- Turns the swing of a gearbox shaft into the 12 mm stroke of a rack, with about 143° of turn.
- Datum: shaft axis and the shaft's shoulder; z outward, mm. Angles are those at the start of the stroke, anticlockwise as seen from outside, with the rack at 180°.
- Shaft end: 3.4 square, corners rounded 0.4, one corner cut by 0.9, at 225°, z = 0 to 2.7. The pinion is pressed on and must not slip.
- Rack: module 0.8, 20° flanks, reference line 5.04 from the axis. At the start of the stroke the first of its seven teeth stands half a pitch past the axis, toward 270°, and the rack moves that way. It is already in place when the pinion slides in along z.
- A fixed rib lies at z = 3.3, and the plate that carries the rack's teeth at z = 3.15.
- The gear case behind the pinion has a 1.2 mm timing hole 4.4 from the axis, at 285°. A slimmer pin goes through the pinion into it.
- A wrong mesh, one tooth out, must show at assembly.
- Load: 30 N at the teeth at stall; greased.
- 300,000 a year.

12 mm in 143° (2.5 rad) asks for a pitch radius of 4.8 mm, hence module 0.8 with 12 teeth to the round. A profile shift of 0.3 thickens the roots.

The pinion is moulded in nylon with 30 % glass. At 3 mm width the load over width and module is 30/2.4 = 12.5 MPa, and 0.3 mm stays free to the rib and 0.15 mm to the rack's plate.

The stroke uses less than half a turn, so 150° of the rim is solid. That sector blocks the rack if the mesh is a tooth out, and it gives the timing hole its material.

The square hole is 0.05 mm smaller than the shaft, for a press fit, and its cut corner fixes the angle. The outer edges of the teeth are chamfered, because that end enters the rack first. A dish 0.3 mm deep sinks the gate mark and lies level with the end of the shaft.

The part in build123d (millimetres):

```python
"""Output pinion."""

from math import acos, cos, degrees, pi, radians, sin, tan
from build123d import *

KEY = 2.0  # default corner cut of keyed(); this part gives its own
PRESSURE_ANGLE = 20
RACK_PINION = (0.8, 12, 0.3)
DEDENDUM = 1.3
ROOT_ROUND = 0.4
RACK_W = 3.0


def pitch_r(gear):
    return gear[0] * gear[1] / 2


def step(start, length, angle):
    """The point that lies a length from start, at an angle."""
    return (start[0] + length * cos(radians(angle)), start[1] + length * sin(radians(angle)))


SQUARE, SQUARE_R, SQUARE_KEY, SQUARE_PRESS = 3.4, 0.4, 0.9, 0.05  # drives the output pinion; one corner is cut
DISH_D, DISH_DEEP = 6.6, 0.3  # sinks the gate marks of pinion and square
SECTOR_ANGLE, SECTOR_ARC = 285, 150  # the pinion is solid where the stroke needs no teeth
INDEX_D, INDEX_AT = 1.2, step((0, 0), 4.4, SECTOR_ANGLE)  # timing hole through pinion and gear case


def teeth(gear, thin=0.0, addendum=1.0):
    """An involute spur outline with round roots and a tooth on +X; thin and addendum are in modules."""
    module, count, shift = gear
    alpha = radians(PRESSURE_ANGLE)
    base = pitch_r(gear) * cos(alpha)
    root = pitch_r(gear) + module * (shift - DEDENDUM)
    tip = pitch_r(gear) + module * (shift + addendum)
    foot = max(base, root + module * ROOT_ROUND)
    pitch = 360 / count

    def on_flank(radius, side, tooth):
        roll = acos(min(base / radius, 1))
        half = (pi / 2 + 2 * shift * tan(alpha) - thin) / count + tan(alpha) - alpha - tan(roll) + roll
        return step((0, 0), radius, tooth * pitch + side * degrees(half))

    with BuildSketch(mode=Mode.PRIVATE) as outline:
        with BuildLine():
            for k in range(count):
                for side in (-1, 1):
                    ThreePointArc(*[on_flank(r, side, k) for r in (foot, (3 * foot + 2 * tip) / 5, tip)])
                RadiusArc(on_flank(tip, -1, k), on_flank(tip, 1, k), -tip)
                ThreePointArc(on_flank(foot, 1, k), step((0, 0), root, (k + 0.5) * pitch), on_flank(foot, -1, k + 1))
        make_face()
    return outline.sketch


def keyed(width, height, radius, key=KEY):
    """A rounded rectangle with its lower left corner cut off."""
    with BuildSketch(mode=Mode.PRIVATE) as outline:
        Rectangle(width, height)
        chamfer(outline.vertices().sort_by_distance((-width, -height))[0], key)
        if radius:
            fillet(outline.vertices(), radius)
    return outline.sketch


# Drives the rack
with BuildPart() as pinion:
    # A solid sector shows a mesh that is a tooth out: it blocks the pinion's way into the rack, or the rack before the end of a test stroke
    module, _, shift = RACK_PINION
    tip = pitch_r(RACK_PINION) + module * (1 + shift)
    with BuildSketch():
        with BuildLine():
            rim = CenterArc((0, 0), tip, SECTOR_ANGLE - SECTOR_ARC / 2, SECTOR_ARC)
            Polyline(rim @ 1, (0, 0), rim @ 0)
        make_face()
        add(teeth(RACK_PINION))
    extrude(amount=RACK_W, dir=(0, 0, 1))
    # The teeth are chamfered where they slide into the rack
    with BuildSketch(Plane.XZ):
        with Locations((pitch_r(RACK_PINION), RACK_W)):
            Polygon((0, 0), (1.2, 0), (1.2, -2 * DISH_DEEP), align=None)
    revolve(axis=Axis.Z, mode=Mode.SUBTRACT)
    # It is pressed on the keyed square, up to the journal's shoulder
    with BuildSketch():
        add(keyed(SQUARE - SQUARE_PRESS, SQUARE - SQUARE_PRESS, SQUARE_R, SQUARE_KEY))
        with Locations(INDEX_AT):
            Circle(INDEX_D / 2)
    extrude(amount=RACK_W, mode=Mode.SUBTRACT)
    with Locations((0, 0, RACK_W)):
        Hole(DISH_D / 2, DISH_DEEP)

result = pinion.part
```
